Background: a turntable stands on three threaded rods, which are turned by hand to level it. Its floor is an MDF panel that can't hold a thread, so each rod needs one fixed in the panel.

Requirements:
- Panel 12 mm thick, with a 14 mm hole, open to both sides.
- Rod M8, standing upright; it must turn easily and not rock.
- The rod pushes up with as much as 170 N. The panel must not be crushed, nor the thread turn with the rod.
- Below the panel, the top of the foot comes within 3 mm of it over the range in use.
- Dry indoor air; 900 a year.

The load comes from below, so the flange belongs below: the rod then presses it against the panel instead of pushing the bush out. At 24 mm across, it spreads 170 N over 298 mm², or 0.6 MPa. It is 3 mm thick, so the foot just meets it at the end of the range.

The barrel fills the panel's 12 mm. It is 14.08 mm across and knurled, so it bites into the hole and can't turn with the rod; a 0.5 mm chamfer leads it in.

The M8 thread runs through barrel and flange, 15 mm in all. That is nearly two diameters, and keeps the rod from rocking.

I make it of brass, which runs well against a steel rod and cuts quickly. Flange, knurl and thread come from one chucking, so the thread stands square to the flange.

The part in FreeCAD (millimetres):

```python
"""Foot bush."""

import FreeCAD as App
import Part
from FreeCAD import Vector

BREAK = 0.5
BOTTOM_T = 12
FOOT_BUSH_D = 14
FOOT_FLANGE_T = 3

flange = Part.makeCylinder(24 / 2, FOOT_FLANGE_T, Vector(0, 0, -FOOT_FLANGE_T))

bush = Part.makeCylinder((FOOT_BUSH_D + 0.08) / 2, BOTTOM_T)
top_edges = [e for e in bush.Edges if e.BoundBox.ZMin > BOTTOM_T - 0.01]
bush = bush.makeChamfer(BREAK, top_edges)

hole = Part.makeCylinder(8 / 2, FOOT_FLANGE_T + BOTTOM_T + 2, Vector(0, 0, -FOOT_FLANGE_T - 1))

result = flange.fuse(bush).cut(hole).removeSplitter()
Part.show(result)
```
